On a desktop robot's wrist, this piece swings about an upright axis inside a fork and carries the servo that turns the tool. Above, a driving horn 20 mm across, with four M3 threads on a 14 mm circle, presents its face downward; 33.3 mm below that face is the inner ring of a 3 mm pivot bearing for an M3 screw, on the same axis. The tool servo's shaft is level, 28 mm ahead of the axis and 16.1 mm below the horn's face, and points to one side; its 40.4 x 20 mm case lies lengthwise and reaches 2.3 mm behind the axis, with ribbed ears screwed on 48.5 x 10 mm. Torque is 1.0 N m at stall, the tool carries 100 g, the horn is fitted before the tool servo, and output is 2,000 a year.

The servo's case fills the space on the axis, so the bracket goes round it: an upright plate beside the case, with a flange above and one below. It is laser-cut from 1.9 mm 5052-H32, and both flanges are formed over a mandrel. The flanges are 32.2 mm apart outside and leave 4.2 mm above and below the case for screw heads.

The upper flange has 3.4 mm holes for the horn's screws and a 6.5 mm centre hole for the head of the servo's centre screw. The lower one repeats the four holes to let the driver through. Its centre holds a clinch standoff, 3 mm long, that reaches the bearing and is the pivot screw's nut.

The plate has a 40.9 x 20.5 mm window with notches for the ribs, and M3 threads. A round notch 3.6 mm wide relieves each bend. It stops where the bend starts, because only 2.05 mm of metal remains between it and the window.

The model, in FreeCAD:

```python
"""Wrist bracket. The origin is on the axis it swings about, 11.5 mm below the horn's face; z is up, and -x is ahead."""

import math
import FreeCAD as App
import Part
from FreeCAD import Vector

T = 1.9
BEND_R = T  # inside radius of every bend
BEND = BEND_R + T  # from a bend's outer corner to the flat
M3 = 3
M3_CLEAR = 3.4
SERVO_L, SERVO_W = 40.4, 20
SERVO_AXIS = 10.1  # output from the lead's end of the case
SERVO_MID = SERVO_AXIS - SERVO_L / 2
EAR_PITCH = (48.5, 10)
SPLINE_TOP = 11.8
WINDOW_PLAY, RIB_NOTCH_L, RIB_NOTCH_W = 0.5, 3.8, 3
HORN_PCD = 14
HORN_WEB = 1.2
HORN_FACE = SPLINE_TOP + HORN_WEB
CENTRE_HOLE = 6.5  # passes the head of a horn's centre screw
PIVOT_BEARING = (3, 9, 4, 10.6, 0.8)  # MF93ZZ
PIVOT_FLANGE = PIVOT_BEARING[4]
CLINCH_D = 4.2
CLINCH_SHORT = 3
FORK_H = 49
BRACKET_TOP = FORK_H / 2 - HORN_FACE
BRACKET_BOTTOM = -FORK_H / 2 + PIVOT_FLANGE + CLINCH_SHORT
BRACKET_MID = (BRACKET_TOP + BRACKET_BOTTOM) / 2
BRACKET_FACE, BRACKET_FRONT, BRACKET_REAR, BRACKET_R = 14.5, -46, 10.5, 9
FLANGE_FRONT, FLANGE_R = -15, BRACKET_REAR
BRACKET_RELIEF = 3.6  # width of the round notch before each flange; it is as deep as the bend and no deeper
TOOL_X = -28
Y = Vector(0, 1, 0)
Z = Vector(0, 0, 1)
EAR_HOLES = [(SERVO_MID + i * EAR_PITCH[0] / 2, j * EAR_PITCH[1] / 2) for i in (-1, 1) for j in (-1, 1)]
HORN_HOLES = [(HORN_PCD / 2 * math.cos(math.radians(a)), HORN_PCD / 2 * math.sin(math.radians(a))) for a in (45, 135, 225, 315)]


def slot(a, b, width, depth):
    """An upright slot with round ends about a and b, going depth toward -y."""
    along = (b - a).normalize() * (width / 2)
    side = along.cross(Y)
    wire = Part.Wire([
        Part.LineSegment(a + side, b + side).toShape(),
        Part.Arc(b + side, b + along, b - side).toShape(),
        Part.LineSegment(b - side, a - side).toShape(),
        Part.Arc(a - side, a - along, a + side).toShape(),
    ])
    return Part.Face(wire).extrude(Y * -depth)


def bend_section(centre, a, b):
    """The section of a bend about centre, from direction a toward b."""
    middle = (a + b).normalize()
    wire = Part.Wire([
        Part.Arc(centre + a * BEND_R, centre + middle * BEND_R, centre + b * BEND_R).toShape(),
        Part.LineSegment(centre + b * BEND_R, centre + b * BEND).toShape(),
        Part.Arc(centre + b * BEND, centre + middle * BEND, centre + a * BEND).toShape(),
        Part.LineSegment(centre + a * BEND, centre + a * BEND_R).toShape(),
    ])
    return Part.Face(wire)


def servo_window():
    """Window, rib notches and tapped holes for a servo whose output is on the origin and whose lead leaves at +x."""
    length, width = SERVO_L + WINDOW_PLAY, SERVO_W + WINDOW_PLAY
    window = Part.makeBox(length, T, width, Vector(SERVO_MID - length / 2, -T, -width / 2))
    reach = length / 2 + RIB_NOTCH_L - RIB_NOTCH_W / 2
    ribs = slot(Vector(SERVO_MID - reach, 0, 0), Vector(SERVO_MID + reach, 0, 0), RIB_NOTCH_W, T)
    holes = [Part.makeCylinder(M3 / 2, T, Vector(x, 0, z), Vector(0, -1, 0)) for x, z in EAR_HOLES]
    return window.multiFuse([ribs] + holes)


def horn_pattern(centre_d, z):
    """Clearance holes for a disc horn's screws, round a centre hole."""
    holes = [Part.makeCylinder(centre_d / 2, T, Vector(0, 0, z))]
    holes += [Part.makeCylinder(M3_CLEAR / 2, T, Vector(x, y, z)) for x, y in HORN_HOLES]
    return holes


def flange(centre_d, z):
    """A flange of the wrist bracket: it tapers from the bend to a round end about the axis that the bracket swings on."""
    root = Vector(FLANGE_FRONT, -BRACKET_FACE + BEND, z)
    angle = math.atan2(root.y, root.x) - math.acos(FLANGE_R / math.hypot(root.x, root.y))
    touch = Vector(FLANGE_R * math.cos(angle), FLANGE_R * math.sin(angle), z)
    corner, end = Vector(FLANGE_R, root.y, z), Vector(FLANGE_R, 0, z)
    wire = Part.Wire([
        Part.LineSegment(touch, root).toShape(),
        Part.LineSegment(root, corner).toShape(),
        Part.LineSegment(corner, end).toShape(),
        Part.Arc(end, Vector(0, FLANGE_R, z), touch).toShape(),
    ])
    return Part.Face(wire).extrude(Z * T).cut(horn_pattern(centre_d, z))


high, low, notch = BRACKET_TOP - BEND, BRACKET_BOTTOM + BEND, FLANGE_FRONT - BRACKET_RELIEF / 2

# servo plate
corners = [(BRACKET_REAR, low), (BRACKET_REAR, high), (notch, high), (notch, BRACKET_TOP), (BRACKET_FRONT, BRACKET_TOP),
           (BRACKET_FRONT, BRACKET_BOTTOM), (notch, BRACKET_BOTTOM), (notch, low)]
points = [Vector(x, -BRACKET_FACE + T, z) for x, z in corners]
plate = Part.Face(Part.makePolygon(points + points[:1])).extrude(Y * -T)
front_corners = [e for e in plate.Edges if abs(e.CenterOfMass.x - BRACKET_FRONT) < 0.01 and e.Length < T + 0.01]
plate = plate.makeFillet(BRACKET_R, front_corners)
servo = App.Placement(Vector(TOOL_X, -BRACKET_FACE + T, BRACKET_MID), App.Rotation(Y, 180))
plate = plate.cut(servo_window().transformed(servo.toMatrix()))

bends = []
for z, way in ((high, 1), (low, -1)):
    section = bend_section(Vector(notch, -BRACKET_FACE + BEND, z), Y * -1, Z * way)
    bends.append(section.extrude(Vector(BRACKET_REAR - notch, 0, 0)))
bracket = plate.multiFuse(bends).removeSplitter()

# relief notches
reach = Z * (BEND - BRACKET_RELIEF / 2)
for z in (BRACKET_TOP, BRACKET_BOTTOM):
    centre = Vector(notch, -BRACKET_FACE + BEND, z)
    bracket = bracket.cut(slot(centre - reach, centre + reach, BRACKET_RELIEF, BEND))

top = flange(CENTRE_HOLE, BRACKET_TOP - T)
bottom = flange(CLINCH_D, BRACKET_BOTTOM)  # its four holes pass the driver

result = bracket.multiFuse([top, bottom]).removeSplitter()
Part.show(result)
```
